This part hangs an actuator on a 12 mm pin and carries 11,350 N either way, outdoors; 6,000 a year are needed. Measured from the pin axis towards the actuator, the customer's fork cheeks, 30 mm apart, reach 14 mm, and nothing may stand more than 15 mm beyond the pin on the other side; the gear case has its outer face at 20.5 mm, a 30 mm bore and, inside, a seat at 29 mm that takes the pull, 40.6 mm across and sunk 0.5 mm into the floor of a recess 47 mm across that has flats 41.4 mm apart. A 35 mm thrust washer pushes on the part at 35 mm, a 23 mm bush 10 mm long guides a turning shaft just below that face, and the shaft's end, with a locknut 18.5 mm across its corners, reaches down to 17 mm.

Push and pull take different ways into this piece. A push lands on its top face and goes straight to the pin. A pull hangs on a 6 mm flange inside the case, so no thread carries the working load. Flats 41 mm apart on the flange stop it turning.

Between fork and case there is little height. An M28x1.5 thread there takes a thin nut, 5.5 mm high, which starts 15 mm from the pin axis and holds the flange on its seat.

The shaft's end needs a 21 mm well, which leaves the thread hollow and makes it the weakest section in tension: 11,350 / 191 mm² = 59 MPa. C45 carries that easily, and zinc plating protects it outdoors.

The eye is 25 mm across, with a 12.2 mm hole, and ends 13.5 mm beyond the pin axis. Nearly everything is round about one axis, so it is turned from bar, then cross-drilled and milled on the flats.

The model, in build123d:

```python
"""Rear adapter. z runs from the eye's end towards the actuator; the pin axis lies at z = 13.5."""

from build123d import *

PIN_HOLE, REAR_PIN_Z = 12.2, 13.5  # for ISO 2341 pins of 12
FLOOR = 5
CASE_BOSS = 4
SPIGOT_D = 30
SPOT_D, SPOT = 40.6, 0.5  # the gear case's machined seat for this part: width and depth
BUSH_D = 23
BUSH_L = 10
EYE_L = 28.5
EYE_NUT_H = 5.5
CASE_Z = EYE_L + EYE_NUT_H + CASE_BOSS
REAR_SEAT = CASE_Z + FLOOR - SPOT
REAR_L, REAR_D, REAR_FLATS, WELL_D, WELL_Z = REAR_SEAT + 6, 45, 41, 21, 29.5
REAR_THREAD = 28
REAR_FIT, REAR_FIT_Z = SPIGOT_D - 0.03, 37  # centres the lower bush in the case's bore
REAR = [(23.4, 0), (25, 0.8), (25, EYE_L), (REAR_THREAD - 1.6, EYE_L), (REAR_THREAD, EYE_L + 0.8), (REAR_THREAD, REAR_FIT_Z - 1),
        (REAR_FIT, REAR_FIT_Z), (REAR_FIT, REAR_SEAT), (SPOT_D - 0.3, REAR_SEAT), (SPOT_D - 0.3, REAR_SEAT + 2 * SPOT),
        (REAR_D, REAR_SEAT + 2 * SPOT), (REAR_D, REAR_L)]
REAR_BORE = [(0, WELL_Z), (WELL_D, WELL_Z), (WELL_D, REAR_L - BUSH_L), (BUSH_D, REAR_L - BUSH_L), (BUSH_D, REAR_L)]
UP = (Align.CENTER, Align.CENTER, Align.MIN)


def half_section(outside, inside=()):
    """The face that revolves into a turned piece; both outlines run upward."""
    foot = [] if inside and inside[0][1] == outside[0][1] else [(0, outside[0][1])]
    head = [] if inside and inside[-1][1] == outside[-1][1] else [(0, outside[-1][1])]
    return ring_section([*foot, *outside, *head, *inside[::-1]])


def ring_section(points):
    with BuildSketch(Plane.XZ) as sketch:
        Polygon(*[(d / 2, z) for d, z in points], align=None)
    return sketch.sketch


def turned(outside, inside=()):
    with BuildPart() as piece:
        revolve(half_section(outside, inside), Axis.Z)
    return piece.part


def eye(part, z):
    with BuildPart() as adapter:
        add(part)
        with Locations(Pos(Z=z) * Rot(X=90)):
            Hole(PIN_HOLE / 2)
    return adapter.part


with BuildPart() as adapter:
    add(eye(turned(REAR, REAR_BORE), REAR_PIN_Z))
    Box(2 * REAR_FLATS, REAR_FLATS, REAR_L, align=UP, mode=Mode.INTERSECT)

result = adapter.part
```
